Three thousand of these levers a year pass a micro servo's torque to the push link that moves a robot arm's forearm. The servo's nylon horn has a 7 mm hub, which the lever surrounds, and an arm that lies on the lever's face, with 2 mm pointed screws at 11 and 15 mm from the shaft. The link's M3 pin is 34 mm from the shaft on the same line. The link is 3 mm thick too, and turns 0.2 mm off the face that the horn's arm lies on. From the horn arm's seat back to the servo's gear tower there are 3.8 mm. The lever swings from 40° below to 80° above the horizontal, and the turret's floor is 28 mm below the shaft. Behind the lever a strut stands across the turret, its near face 38 mm from the shaft and its top 11 mm below it. Stall torque is 0.13 N m, which gives 3.8 N square to the lever and up to 11 N along the link near the ends of its travel.

At 3 mm thick the lever fits under the horn's arm and stays 0.8 mm off the gear tower. I laser-cut it from plywood, since it is a flat bar with four holes.

The bar is 7.6 mm wide. Its hardest-worked section is at the inner horn screw, where stall bends it with 3.8 N × 23 mm = 88 N mm. With the 2.2 mm hole taken out, the section modulus is 28 mm³, so this bending gives about 3 MPa. Near the end of the travel the link's 11 N also puts 10.5 N along the lever. That adds 0.6 MPa over the 16.2 mm² left beside the hole. As the link's middle lies 3.2 mm beside the lever's, it also bends the bar over its flat with up to 34 N mm, which on 8.1 mm³ is 4.2 MPa. Together they make about 8 MPa. Plywood bears several times that with its face grain along the lever, so the levers are laid that way in the sheet.

Round the hub the bar swells to 12.6 mm, because the 7.2 mm hole would leave almost nothing of a 7.6 mm bar. That gives a wall of 2.7 mm. The hub centres the lever and the two screws carry the torque.

At the low end of the swing the pin is 21.9 mm below the shaft. The rounded end, 3.8 mm in radius, then clears the floor by 2.3 mm. On its way it passes the strut's upper edge, 39.6 mm from the shaft, by 1.8 mm.

The model, in CadQuery:

```python
"""Elbow crank."""

import cadquery as cq

T = 3  # plywood
PLAY = 0.2  # on the diameter of the hub's hole
M3_HOLE = 3.2
M2_HOLE = 2.2
HUB_D = 7
HORN_SCREWS = (11, 15)
CRANK = 34
PUSH_W = 7.6
HUB_R = 6.3


def holes(lever, points, d=M3_HOLE):
    return lever.cut(cq.Workplane("XY").pushPoints(points).circle(d / 2).extrude(T))


def bar(start, end, width):
    return (
        cq.Workplane("XY")
        .center((start + end) / 2, 0)
        .slot2D(end - start + width, width)
        .extrude(T)
    )


def horn_seat(lever, screws=HORN_SCREWS):
    """A lever's boss round the horn's hub, and the holes for the horn's screws."""
    lever = lever.union(cq.Workplane("XY").circle(HUB_R).extrude(T))
    lever = holes(lever, [(0, 0)], HUB_D + PLAY)
    return holes(lever, [(x, 0) for x in screws], M2_HOLE)


crank = horn_seat(bar(0, CRANK, PUSH_W))
crank = holes(crank, [(CRANK, 0)])

result = crank
```
